Close the electronics room of a hosed-down robotic mower, 20,000 a year. In mm, x runs rearward from the drive axle and z up from the ground. The polypropylene tub carries a seal 3.2 wide and 4 high at z 146, round x −380 to 101 and y ±116, with sixteen bosses for 4.2 screws at z 153. At x −186 its 22.2 spigot, with a 22 × 2.5 O-ring, leads a spindle up to a 58 knob at z 211, which turns 288° and clicks on two 6 mm plungers at 16 radius. On top go an 82 × 80 keypad film, two rain pins and a sprung 78-wide stop key, hinged at x −27, z 219; two sensor boards hang below. Two bosses of the floating shell, 24.5 at x −354, z 170 and 14.6 at x 74, z 194, must stop 10 forward and 15 back, and rise 8; the front one also sways 3 to either side. A 5 mm lead, an M10 socket and a vent pass through.

The lid has to seal in two places at once: round the rim and on the spigot. I mould it in PC-ABS with 3.5 mm walls, which is tough and shrinks little.

- **Rim:** a tongue presses the seal from 4 to 3.2 mm.
- **Spigot:** a sleeve of 26.1 mm bore squeezes the O-ring radially by 22 %, whatever the lid's exact height.
- **Screw holes:** the sleeve centres the lid, and a polypropylene tub shrinks and warms differently. The holes are therefore 6.8 × 4.8 mm slots that point at the sleeve.
- **Top:** a raised console at z 211 carries knob, keypad and key. A block under the knob ends its turn, and a 7.5 mm collar keeps twigs from under the key.
- **Shell stops:** oval walls 14 mm high surround the two bosses, so these stay caught when they rise by 8. A 3 mm slit in each side drains them.

Slides core only the two lugs for the key's hinge pin.

The part in FreeCAD (millimetres):

```python
"""Lid."""

import math
import FreeCAD as App
import Part
from FreeCAD import Vector

WALL = 3.5
DRAFT = 1.5
SIDES = (-1, 1)
PILOT = 3.2
BOSS = 8.6
TINY_PILOT = 1.7
TINY_BOSS = 5
SHELL_FLOAT, SHELL_SWAY = (-10, 15), 3  # forward and backward, and sideways at the nose
SLOT_H = 14
SLOT_DRAIN = 3
GUIDE_PIN = (74, 0)
GUIDE_D = 14.6
BUMP_MAGNET = (-354, 0)
BUMP_BOSS = 24.5
PANEL_Z = 211
KNOB_X = -186
KNOB_SKIRT = 58
KNOB_HUB = 15
KEY_PIN = (-27, 219)
KEY_PIN_D = 3
KEY_BELT = [(-38, 29), (-16, 39), (21, 30)]
KEY_COLLAR_X, KEY_COLLAR_H, KEY_GAP = -22, 7.5, 1.6  # a wall round the key keeps twigs from under its rim; it drains to the front
KEY_SPRING = (-4, 0)
KEY_LUG_Y = 26.6
KEY_LUG_T = 4
DETENT_R = 16
DETENT_FACE = 0.8
DETENT_DEEP = 2.2
DETENT_BALL = 5
NOTCHES = 10
DETENTS, PLUNGER_D, PLUNGER_L, PLUNGER_STROKE = [(KNOB_X, side * DETENT_R) for side in SIDES], 6, 7, 1.6
BALL_Z = PANEL_Z + DETENT_FACE + DETENT_DEEP - DETENT_BALL / 2 * math.sqrt(2)
PLUNGER_Z = BALL_Z + DETENT_BALL / 2 - PLUNGER_STROKE + 0.1
STOP_R, STOP_HALF, STOP_H = (8.6, 14.2), 13, 4  # a block on the lid that ends the knob's turn: radii, half angle, height
RIM = [(-380, 50, 14), (-328, 58, 30), (-292, 92, 30), (-255, 100, 40), (-215, 116, 40), (38, 116, 14), (58, 88, 14), (101, 86, 14)]  # centre line of the seal
RIM_Z = 146
LID_Z = 153
SEAL_H = 4
SEAL_SQUEEZE = 0.8
LID_SCREWS = [(-388, 26), (-315.5, 81), (-270, 105), (-190, 124), (-118, 124), (-45, 124), (54.5, 106.5), (109, 45)]
LID_SLOT = (6.8, 4.8)  # the lid's holes point at the height screw's sleeve, which centres it: lid and tub shrink and warm differently
LID_PROFILE = [(-400, 168), (-323, 168, 20), (-295, 192, 20), (120, 192), (120, 140), (-400, 140)]
CONSOLE = [(-274, 46, 20), (-240, 72, 30), (52, 72, 12)]
DIAL, DIAL_RING, KEYPAD, KEYPAD_DEEP = (-226, -146, 44), 73, (-130, -48, 40), 0.2
KEYS, KEY_WINDOW = [(-105, -17), (-105, 17), (-75, -17), (-75, 17)], 16
KEY_LAMPS = [(-58, -8), (-58, 8)]
PIPE_D = 3
RAIN_PINS = [(33, -7), (33, 7)]
LID_GROMMET, LID_SOCKET, LID_VENT = (-362, -30), (-362, 30), (10, 94)
TUNNEL_TOP = 175
SLEEVE_BORE = 26.1
SLEEVE_STEP = 181.4
KEY_BOARD_Z = 201.9
KEY_BOARD_SCREWS = [(-126, 26), (-90, 26), (-50, 26), (18, 26)]
LIFT_SCREWS = [(0, 16.5)]
LIFT_SENSOR = (3.5, -9)
LIFT_BOSS = 4
BOARD_T = 1.6
HEIGHT_STEPS = 9
KNOB_TURN = (HEIGHT_STEPS - 1) * 360 / NOTCHES
CLIP_D = 23


def slope(degrees):
    return math.tan(math.radians(degrees))


def polar(r, degrees):
    return r * math.cos(math.radians(degrees)), r * math.sin(math.radians(degrees))


def both(points):
    """Each place, on the left and on the right."""
    return [(p[0], side * p[1], *p[2:]) for p in points for side in SIDES]


def whole(half):
    """A closed outline from its half on +y."""
    return [*half, *((p[0], -p[1], *p[2:]) for p in reversed(half) if p[1])]


def rect(x0, x1, y0, y1):
    return [(x0, y0), (x0, y1), (x1, y1), (x1, y0)]


def sector(inner, outer, start, end):
    return [polar(inner, start), polar(outer, start), polar(outer, (start + end) / 2), polar(outer, end), polar(inner, end)]


def corners_of(points, r=0.0, inset=0.0, z=0.0):
    """The corners of a polygon at height z, moved in by inset: a point each, or three of an arc of radius r or of the point's own third value."""
    flat = [Vector(p[0], p[1], z) for p in points]
    turn = math.copysign(1, sum(a.x * b.y - a.y * b.x for a, b in zip(flat, flat[1:] + flat[:1])))
    corners = []
    for k, p in enumerate(flat):
        a, b = (p - flat[k - 1]).normalize(), (flat[(k + 1) % len(flat)] - p).normalize()
        na, nb = (Vector(-t.y, t.x, 0) * turn for t in (a, b))
        tip = p + (na + nb) * (inset / (1 + na.dot(nb)))
        size = points[k][2] if len(points[k]) > 2 else r
        if not size:
            corners.append([tip])
            continue
        size = max(size - inset * math.copysign(1, a.cross(b).z * turn), 0.4)
        half = math.acos(a.dot(b)) / 2
        run = size * math.tan(half)
        corners.append([tip - a * run, tip + (b - a).normalize() * (size * (1 / math.cos(half) - 1)), tip + b * run])
    return corners


def outline(points, r=0.0, inset=0.0, z=0.0):
    corners, edges = corners_of(points, r, inset, z), []
    for here, ahead in zip(corners, corners[1:] + corners[:1]):
        if len(here) == 3:
            edges.append(Part.Arc(*here).toShape())
        edges.append(Part.LineSegment(here[-1], ahead[0]).toShape())
    return Part.Wire(edges)


def pad(points, r, z0, z1, inset=0.0, draft=DRAFT):
    """A drafted block that narrows from z0 toward z1; with a negative draft it widens."""
    return Part.makeLoft([outline(points, r, inset, z0), outline(points, r, inset + abs(z1 - z0) * slope(draft), z1)], True, True)


def peg(at, d, z0, z1, draft=1.0):
    """A boss or core pin of diameter d at z0 that narrows toward z1."""
    base, way, height = Vector(at[0], at[1], z0), Vector(0, 0, math.copysign(1, z1 - z0)), abs(z1 - z0)
    if not draft:
        return Part.makeCylinder(d / 2, height, base, way)
    return Part.makeCone(d / 2, d / 2 - height * slope(draft), height, base, way)


def pilot(at, z0, z1, d=PILOT):
    """A cored hole for a thread-forming screw that enters at z0, with its lead-in."""
    way = math.copysign(1, z1 - z0)
    return peg(at, d, z0, z1, 0).fuse(peg(at, d + 1.2, z0 - way * 0.1, z0 + way * 0.6, 45))


def slotted_hole(at, toward, z0, z1):
    """A slot for a lid screw that points at a place."""
    length, width = LID_SLOT
    turn = math.degrees(math.atan2(toward[1] - at[1], toward[0] - at[0]))
    slot = pad(rect(-length / 2, length / 2, -width / 2, width / 2), width / 2 - 0.2, z0, z1, draft=0)
    return slot.rotated(Vector(0, 0, 0), Vector(0, 0, 1), turn).translated(Vector(at[0], at[1], 0))


def cross_hole(at, d, y0, y1):
    """A hole along y through a place (x, z)."""
    return Part.makeCylinder(d / 2, y1 - y0, Vector(at[0], y0, at[1]), Vector(0, 1, 0))


def upright(profile, inset=0.0):
    """A face drawn in x and z."""
    return Part.Face(outline(profile, inset=inset)).rotated(Vector(0, 0, 0), Vector(1, 0, 0), 90)


def across(profile, y0, y1, inset=0.0):
    """A side profile (x, z) drawn from y0 to y1."""
    return upright(profile, inset).translated(Vector(0, y0, 0)).extrude(Vector(0, y1 - y0, 0))


def turned(profile):
    """A half section (radius, z) revolved about z."""
    return upright(profile).revolve(Vector(0, 0, 0), Vector(0, 0, 1), 360)


def pair(solid):
    return [solid, solid.mirror(Vector(0, 0, 0), Vector(0, 1, 0))]


def one(shape):
    return max(shape.Solids, key=lambda s: s.Volume)


def key_axle(d):
    return cross_hole(KEY_PIN, d, -50, 50)


def key_collar():
    belt, top = whole(KEY_BELT), PANEL_Z + KEY_COLLAR_H
    wall = pad(belt, 3, PANEL_Z - 1, top, -KEY_GAP - 2.4, 3).cut(pad(belt, 3, PANEL_Z - 1, top, -KEY_GAP, -1))
    return wall.common(pad(oblong(KEY_COLLAR_X, 40, 60), 0, PANEL_Z - 1, top, draft=10))


def oblong(x0, x1, half):
    return rect(x0, x1, -half, half)


def lift_board_place():
    """The place of a small sensor board under the lid, where the sensor looks up at the shell's rear boss."""
    return Vector(GUIDE_PIN[0] - LIFT_SENSOR[0], -LIFT_SENSOR[1], LID_PROFILE[3][1] - WALL - LIFT_BOSS - BOARD_T)


def lift_bosses(place):
    return [peg(p, TINY_BOSS + 0.2, BOARD_T + LIFT_BOSS + 1, BOARD_T).translated(place) for p in both(LIFT_SCREWS)]


def lift_pilots(place):
    return [pilot(p, BOARD_T, BOARD_T + LIFT_BOSS + 1.5, TINY_PILOT).translated(place) for p in both(LIFT_SCREWS)]


def lid_body(inset=0.0):
    hood = pad(whole(RIM), 0, LID_Z - inset, 200, inset - 1.5, 2).common(across(LID_PROFILE, -140, 140, inset))
    return one(one(hood).fuse(pad(whole(CONSOLE), 0, PANEL_Z - inset, 185, inset, -8)).removeSplitter())


def shell_slot(at, d, sway, z):
    """An oval wall on the lid, within which a boss of the shell floats and rises. Water leaves it by a slit in each side."""
    reach, middle = d / 2 + 0.1, at[0] + sum(SHELL_FLOAT) / 2
    slot = oblong(at[0] - reach + SHELL_FLOAT[0], at[0] + reach + SHELL_FLOAT[1], reach + sway)
    drain = pad(oblong(middle - SLOT_DRAIN / 2, middle + SLOT_DRAIN / 2, d), 0, z, z + SLOT_H + 1, draft=-1)
    return pad(slot, d / 2 - 0.5, z - 1, z + SLOT_H, -3, 1).cut(pad(slot, d / 2 - 0.5, z - 1, z + SLOT_H, 0, -0.6)).cut(drain)


rim, knob, under, front, back = whole(RIM), (KNOB_X, 0), PANEL_Z - WALL, LID_PROFILE[0][1], LID_PROFILE[3][1]
lid = lid_body()
lid = lid.fuse([pad(rim, 0, LID_Z, LID_Z + WALL, -4.2), *(peg(p, BOSS + 3, LID_Z, LID_Z + WALL) for p in both(LID_SCREWS))]).removeSplitter()
lid = lid.cut(lid_body(WALL))
tongue = RIM_Z + SEAL_H - SEAL_SQUEEZE
lid = lid.fuse(pad(rim, 0, LID_Z + 1, tongue, -1.3, 2).cut(pad(rim, 0, LID_Z + 1, tongue, 1.3, -2)))
lid = lid.fuse(peg(knob, SLEEVE_BORE + 4.6, under + 1, TUNNEL_TOP + 1, 0.55))
lid = lid.cut([pilot(knob, TUNNEL_TOP + 1, SLEEVE_STEP, SLEEVE_BORE), peg(knob, CLIP_D + 0.6, SLEEVE_STEP, under, 0.55)])
lid = lid.fuse([peg(p, PLUNGER_D + 5, under + 1, PLUNGER_Z - PLUNGER_L - 3) for p in DETENTS])
lid = lid.fuse(lift_bosses(lift_board_place()))
lid = lid.cut(lift_pilots(lift_board_place()))
lid = lid.fuse([peg(p, TINY_BOSS, under + 1, KEY_BOARD_Z + BOARD_T) for p in both(KEY_BOARD_SCREWS)])
lid = lid.fuse([peg(p, 6.4, under + 1, under - 4) for p in RAIN_PINS])
lid = lid.fuse([shell_slot(GUIDE_PIN, GUIDE_D, 0.2, back), shell_slot(BUMP_MAGNET, BUMP_BOSS, SHELL_SWAY, front), key_collar()]).removeSplitter()
lid = lid.cut(pad(oblong(*KEYPAD), 5, PANEL_Z + 1, PANEL_Z - KEYPAD_DEEP, -0.3, 2))
lid = lid.fuse(pad(oblong(*DIAL), 9, PANEL_Z - 0.5, PANEL_Z + 1, 0, 10).cut(pad(oblong(*DIAL), 9, PANEL_Z - 0.5, PANEL_Z + 1, 2, -10)))

dial = Vector(KNOB_X, 0, PANEL_Z)
ring = turned([(KNOB_SKIRT / 2 + 0.6, -0.5), (DIAL_RING / 2, -0.5), (DIAL_RING / 2 - 0.6, 1), (KNOB_SKIRT / 2 + 0.8, 1)])
lid = lid.fuse(ring.translated(dial))
lid = lid.fuse(pad(sector(*STOP_R, -STOP_HALF, STOP_HALF), 0, -1, STOP_H, draft=1).translated(dial))
mark = Part.makeBox(4, 1, 0.8, Vector(KNOB_SKIRT / 2 + 3.8 - 2, -0.5, 1 - 0.4))
angles = [-KNOB_TURN / 2 + k * KNOB_TURN / (HEIGHT_STEPS - 1) for k in range(HEIGHT_STEPS)]
lid = lid.cut([mark.rotated(Vector(0, 0, 0), Vector(0, 0, 1), angle).translated(dial) for angle in angles])

lid = lid.fuse(peg(KEY_SPRING, 7.6, PANEL_Z - 1, PANEL_Z + 2, 5))
lid = lid.fuse(pair(pad(rect(KEY_PIN[0] - 4, KEY_PIN[0] + 4, KEY_LUG_Y - KEY_LUG_T / 2, KEY_LUG_Y + KEY_LUG_T / 2), 1, PANEL_Z - 1, KEY_PIN[1] + 4, draft=0.6)))
lid = lid.cut(key_axle(KEY_PIN_D))
lid = lid.cut(pilot(knob, PANEL_Z, under - 1, KNOB_HUB + 0.4))
lid = lid.cut([peg(p, PLUNGER_D, PANEL_Z, PLUNGER_Z - PLUNGER_L - 0.5, 0).fuse(peg(p, PLUNGER_D + 0.7, PLUNGER_Z - 1, PANEL_Z, -10)) for p in DETENTS])
lid = lid.cut([slotted_hole(p, knob, LID_Z - 0.5, LID_Z + WALL + 0.01) for p in both(LID_SCREWS)])
for places, d, top in ((KEYS, KEY_WINDOW, PANEL_Z), (KEY_LAMPS, PIPE_D + 0.2, PANEL_Z), ([LID_GROMMET], 12, front), ([LID_SOCKET], 10.2, front),
                       ([LID_VENT], 6, back)):
    lid = lid.cut([peg(p, d, top + 1, top - WALL - 0.5, 0) for p in places])
lid = lid.cut([peg(p, 3.2, PANEL_Z + 1, under - 5, 0) for p in RAIN_PINS])
lid = lid.cut([pilot(p, KEY_BOARD_Z + BOARD_T, under + 1.5, TINY_PILOT) for p in both(KEY_BOARD_SCREWS)])

result = lid.removeSplitter()
Part.show(result)
```
